A pile of wooden sticks rests with each end on a small shelf. An air cylinder on the same shelf drives a blade that pushes the lowest stick off. Design the shelf with its cylinder mount; 48 a year, four to a machine.

Datum is the cylinder's nose shoulder and its axis. The nose is M22 x 1.5, 22 mm long, with a nut 27 across flats and 7 thick. Sticks and blade lie 29 mm below the axis. The pile's guide runs from 137.5 to 212.5 mm ahead of the shoulder, and a stick must fall free right there at 212.5. The blade is 36 wide and slides on the shelf. An upright plate runs along one side of the shelf, from 12 to 212.5 mm, to hang it on. The cylinder pushes with 265 N, and each end of the pile weighs 11 kg.

Shelf and mount are one strip of 5 mm S235, laser-cut and bent once into an L, so the cylinder's axis and the sliding face stay parallel to each other. The foot is welded along the upright plate.

It is 212.5 mm long and ends level with the guide, so a pushed stick drops at once. At 50 mm wide it leaves 7 mm on each side of the blade.

The upstand has a 22.5 mm hole for the nose, 34 mm above the underside. It is 52 mm high, which covers the nut's corners. The nut also clears the 5 mm bend radius below it. Upstand and nut take 12 of the nose's 22 mm.

The upstand stands free of the side plate, so it works as a cantilever: 265 N at 29 mm over 208 mm³ is 37 MPa. The hole lies level with the force, where there is hardly any bending.

The model, in build123d:

```python
"""Ledge. The sticks lie on it; its upstand takes the nose of an ISO 6432 cylinder, M22 x 1.5.

X runs forward from the nose shoulder, Y up from the underside, which is 34 below the cylinder's axis, and Z across from the middle.
"""

from build123d import *

CLEAR = {3: 3.4, 4: 4.5, 5: 5.5, 6: 6.6, 8: 9, 10: 11, 12: 13.5, 16: 17.5, 22: 22.5}
MAGAZINE_X = 85
CHANNEL = (75, 50, 3)
LEDGE_T, LEDGE_W, LEDGE_OUT, LEDGE_UP = 5, 50, -90, 52
PUSH_Z = 34
NOSE_D = 22
MAGAZINE_IN = MAGAZINE_X + CHANNEL[0] / 2
LEDGE_LINE = [(LEDGE_T / 2, LEDGE_UP), (LEDGE_T / 2, LEDGE_T / 2), (MAGAZINE_IN - LEDGE_OUT, LEDGE_T / 2)]


def row(count, pitch, middle=0):
    return [middle + pitch * (k - (count - 1) / 2) for k in range(count)]


def pair(pitch, middle=0):
    return row(2, pitch, middle)


def bent(line, thickness, radius=None):
    """The section of a bent sheet about its mid-line; the inside radius is one thickness unless it is given."""
    with BuildSketch() as section:
        with BuildLine():
            FilletPolyline(*line, radius=(radius or thickness) + thickness / 2)
        trace(line_width=thickness)
    return section.sketch


def pad(sketch, start, end, plane=Plane.XY, mode=Mode.ADD):
    """Extrudes a sketch from one level over a plane to another."""
    extrude(plane.offset(start) * sketch, end - start, dir=plane.z_dir, mode=mode)


def holes(d, points, plane=Plane.XY, depth=None):
    with Locations(plane):
        with Locations(*points):
            Hole(d / 2, depth)


with BuildPart() as ledge:
    pad(bent(LEDGE_LINE, LEDGE_T), *pair(LEDGE_W))
    holes(CLEAR[NOSE_D], [(PUSH_Z, 0)], Plane.YZ)

result = ledge.part
```
